- One of three planet gears in the slow stage of a robot joint's reducer.
- It meshes with a sun of 24 teeth and a fixed ring of 84, both module 0.8, 20° pressure angle. Its axis is 21.6 mm from the sun's.
- It turns on a needle cage, 8 × 11 × 10 mm, round a ground pin of 7.997 mm. The needles need about 0.015 mm of clearance.
- Hardened washers, 8 × 14 × 0.3 mm, lie against both faces. Between the carrier's walls there are 11.3 mm for planet, washers and 0.2 mm of end play.
- Peak load: 1.36 kN at each mesh, so 2.72 kN on the needles, in both directions.
- Speed: 280 rpm on its pin.
- Lithium grease; shocks when the robot falls.
- Free play at the joint must stay low.
- 4,500 a year.

The centre distance fixes 30 teeth: 2 × 21.6 / 0.8 − 24. The face is 10.5 mm wide, all that washers and end play leave.

At the peak, 1,358 N / (10.5 × 0.8 mm) = 162 MPa; a form factor of about 3.5 makes that 570 MPa at the root, reversing on every turn. That calls for a hard skin over a tough core, so the gear is turned and hobbed in 16MnCr5, then case-hardened.

The bore is itself the needles' outer race. It is ground to 11.012 mm after hardening, and both faces are ground for the washers. With no separate ring in the bore, 5.5 mm of rim remains under the tooth roots.

Plain faces without hubs let the hob run straight through. The teeth are thinned by only 0.02 mm, to limit play.

The model, in FreeCAD:

```python
"""Output planet."""

import FreeCAD as App
import Part
from FreeCAD import Vector
from math import acos, cos, degrees, pi, radians, sin, tan

EDGE = 0.3
RACE_BORE = 0.012
OUTPUT_CAGE = (8, 11, 10)
PRESSURE_ANGLE = 20
OUTPUT_MODULE, OUTPUT_TEETH, OUTPUT_WIDTH, OUTPUT_BACKLASH = 0.8, (24, 30, 84), 10.5, 0.02

ORIGIN, AXIS = Vector(0, 0, 0), Vector(0, 0, 1)


def polar(r, angle):
    return Vector(r * cos(radians(angle)), r * sin(radians(angle)), 0)


def section(outer_r, bore_r, width):
    """Half the section of the blank, with every corner chamfered."""
    points = [
        (outer_r - EDGE, 0), (outer_r, EDGE), (outer_r, width - EDGE), (outer_r - EDGE, width),
        (bore_r + EDGE, width), (bore_r, width - EDGE), (bore_r, EDGE), (bore_r + EDGE, 0),
    ]
    return Part.Face(Part.makePolygon([Vector(r, 0, z) for r, z in points + points[:1]]))


def half_tooth(module, teeth, r, thinner):
    """Half the angle that an involute tooth spans at radius r."""
    pitch_r, alpha = module * teeth / 2, radians(PRESSURE_ANGLE)
    at_r = acos(min(1, pitch_r * cos(alpha) / r))
    return degrees((pi * module / 2 - thinner) / (2 * pitch_r) + tan(alpha) - alpha - tan(at_r) + at_r)


def flank(module, teeth, root_r, tip_r, thinner, root_fillet):
    """(radius, angle) along one flank of the tooth on +x, from root to tip."""
    start_r = max(root_r + root_fillet, module * teeth / 2 * cos(radians(PRESSURE_ANGLE)))
    involute = [(r, half_tooth(module, teeth, r, thinner)) for r in (start_r + (tip_r - start_r) * f for f in (0, 0.4, 1))]
    return [(root_r, involute[0][1] + degrees(0.7 * root_fillet / root_r))] + involute


def toothed(module, teeth, root_r, tip_r, thinner, root_fillet):
    """A disc with involute teeth, the first on +x."""
    side, step = flank(module, teeth, root_r, tip_r, thinner, root_fillet), 360 / teeth
    sides = []
    for way in (-1, 1):
        root, start, middle, tip = [polar(r, way * a) for r, a in side]
        # the root fillet's radius equals its chord, so it spans 60 degrees
        chord = start - root
        bulge = Vector(chord.y, -chord.x, 0) * (way * (1 - cos(radians(30))))
        fillet = Part.Arc(root, (root + start) * 0.5 + bulge, start).toShape()
        sides.append([fillet, Part.Arc(start, middle, tip).toShape()])
    lower, upper = sides
    top = Part.makeLine(polar(tip_r, -side[-1][1]), polar(*side[-1]))
    gap = Part.makeLine(polar(*side[0]), polar(root_r, step - side[0][1]))
    tooth = lower + [top] + upper[::-1] + [gap]
    return Part.Face(Part.Wire([edge.rotated(ORIGIN, AXIS, k * step) for k in range(teeth) for edge in tooth]))


def spur(module, teeth, backlash):
    return toothed(module, teeth, module * (teeth / 2 - 1.25), module * (teeth / 2 + 1.1), backlash, 0.4 * module)


blank = section(OUTPUT_MODULE * (OUTPUT_TEETH[1] + 2) / 2, (OUTPUT_CAGE[1] + RACE_BORE) / 2, OUTPUT_WIDTH)
blank = blank.revolve(ORIGIN, AXIS, 360)
# turn the blank's seam into a gap, so that it splits no tooth
blank = blank.rotated(ORIGIN, AXIS, 180 / OUTPUT_TEETH[1])
gear = blank.common(spur(OUTPUT_MODULE, OUTPUT_TEETH[1], OUTPUT_BACKLASH).extrude(Vector(0, 0, OUTPUT_WIDTH)))

result = gear
Part.show(result)
```
